Top of a rover's welded box frame. Positions are (x forward, y left) in mm.

- Side plates: outer faces at y = ±300, x = -545 to 150.
- Cross walls: x = -545, -90 and 350; the last is ±215 wide.
- Ribs below: x = -397 and -340.
- Gusset below, under the mast's overhang: 4.76 thick from y = 0, x = 355 to 540, 150 deep at the front wall and welded to it.
- Mast (530, -30): four M4 on a 32 mm circle at 45°; 12 mm lead holes there and at (514, -30).
- M8 posts: (-372, ±253), (-361, ±133), (-455, 0), (-522, ±28), (-177, 0).
- M5 posts: (135, 0), (52.5, ±48).
- Antennas (259, ±130): M5 threads 12 mm before and behind, 12 mm lead hole between.
- Strut threads, M5: (-184, ±257).
- Cable grommets, 25 mm: (-440, ±70).
- Loads: 100 N m from each wing, 50 N m from the mast.
- Post screws are driven from below, inside the closed box.
- Low mass matters. Two a year.

Everything on this part is a flat outline or a hole, so it is laser-cut from 4.76 mm 6061 plate, which welds to the rest of the frame. The thickness gives an M5 thread about six turns, enough for antennas and struts without nuts.

The outline follows the side plates, narrows to the front wall, and runs on to x = 575 to carry the mast.

Seven windows with 25 mm corners take out about 2.7 kg of 7.5 kg. They also let a hand and a key reach the post screws from inside. The plate stays whole where load enters: a strip 105 mm wide over the two ribs, where the wing posts stand, and strips over the cross walls.

The part in build123d (millimetres):

```python
"""Frame deck."""

import math
from collections import namedtuple
from build123d import *

CLEAR = {3: 3.4, 4: 4.5, 5: 5.5, 8: 9, 12: 13.5}
LID_X = 80
LID_PCD = 110
FRONT_POST_AT = (-177, 0)
PAD_AT = (259, 130)
PAD_PCD = 48
STRUT_FOOT = (-190, 268)
STRUT_TOP = (-232, 345)
GROMMET_HOLE = 25
DECK_GROMMET = (-440, 70)
PLATE = 4.76
FRAME_HALF = 300
REAR_WALL_X = -545
FRONT_WALL_X = 350
SHOULDER_X = 150
FRONT_WALL_TOP = (215, 680)
LEAD_HOLE = 12
Size = namedtuple("Size", "name barrel case half screw pcd hollow rated peak speed")
MEDIUM = Size("Medium", 53, 45, 68, 4, 32, 12, 25, 38, 5)
PORT_IN = 6.5
MAST_AT = (530, -30)
DISH_POSTS = [(-455, 0), (-522, -28), (-522, 28)]
WING_HUB = (-432, 875)
WING_TURN = 5.5
WING_Z = 926
WING_POSTS = (625, 745)


def frame(origin=(0, 0, 0), z=(0, 0, 1), x=None):
    return Plane(origin, x_dir=x, z_dir=z).location


def circle_points(pcd, count, start=0):
    return [(pcd / 2 * math.cos(a), pcd / 2 * math.sin(a)) for a in (math.radians(start + 360 * k / count) for k in range(count))]


def mirrored(half):
    """An outline that is symmetric about x, from its upper half."""
    return [*half, *((x, -y) for x, y in reversed(half) if y)]


def outline(points, radius=0, plane=Plane.XY):
    area = sum(a[0] * b[1] - a[1] * b[0] for a, b in zip(points, [*points[1:], points[0]]))
    with BuildSketch(plane) as sketch:
        Polygon(*(points if area > 0 else points[::-1]), align=None)
        if radius:
            fillet(sketch.vertices(), radius)
    return sketch.sketch


def wing_frame(side):
    """side is -1 on the right and 1 on the left."""
    return Pos(WING_HUB[0], side * WING_HUB[1], WING_Z) * Rot(0, 0, -side * (90 - WING_TURN))


def strut_frame(side):
    return frame((STRUT_FOOT[0], side * STRUT_FOOT[1], 0), x=(STRUT_TOP[0] - STRUT_FOOT[0], side * (STRUT_TOP[1] - STRUT_FOOT[1]), 0))


WING_POST_AT = [tuple((wing_frame(side) * Pos(r, 0, 0)).position)[:2] for side in (-1, 1) for r in WING_POSTS]
LID_POST_AT = [(LID_X + x, y) for x, y in circle_points(LID_PCD, 3)]
PADS = [(PAD_AT[0], side * PAD_AT[1]) for side in (-1, 1)]
DECK_GROMMETS = [(DECK_GROMMET[0], side * DECK_GROMMET[1]) for side in (-1, 1)]
STRUT_SCREW = (-12, 0)


def window(x0, x1, y0, y1, radius=25):
    with Locations(((x0 + x1) / 2, (y0 + y1) / 2)):
        RectangleRounded(x1 - x0, y1 - y0, radius, mode=Mode.SUBTRACT)


def holes(points, d):
    with Locations(*points):
        Circle(d / 2, mode=Mode.SUBTRACT)


def port(size, centre=(0, 0)):
    return centre[0] + PORT_IN - size.case / 2, centre[1]


with BuildPart() as part:
    with BuildSketch():
        add(outline(mirrored([(REAR_WALL_X, FRAME_HALF), (SHOULDER_X, FRAME_HALF), (FRONT_WALL_X + PLATE, FRONT_WALL_TOP[0]), (MAST_AT[0] + 45, 80)])))
        window(175, 325, -65, 65)
        window(-60, 200, 90, 255)
        window(-60, 200, -255, -90)
        for side in (-1, 1):
            window(-315, -120, *sorted((side * 18, side * 215)))
            window(-510, -420, *sorted((side * 110, side * 274)))
        holes([*WING_POST_AT, *DISH_POSTS, FRONT_POST_AT], CLEAR[8])
        holes(LID_POST_AT, CLEAR[5])
        holes([MAST_AT, port(MEDIUM, MAST_AT), *PADS], LEAD_HOLE)
        holes(DECK_GROMMETS, GROMMET_HOLE)
        holes([(MAST_AT[0] + x, MAST_AT[1] + y) for x, y in circle_points(MEDIUM.pcd, 4, 45)], CLEAR[MEDIUM.screw])
        holes([(x + dx, y + dy) for x, y in PADS for dx, dy in circle_points(PAD_PCD / 2, 2)], 5)
        holes([tuple((strut_frame(side) * Pos(*STRUT_SCREW)).position)[:2] for side in (-1, 1)], 5)
    extrude(amount=PLATE)

result = part.part
```
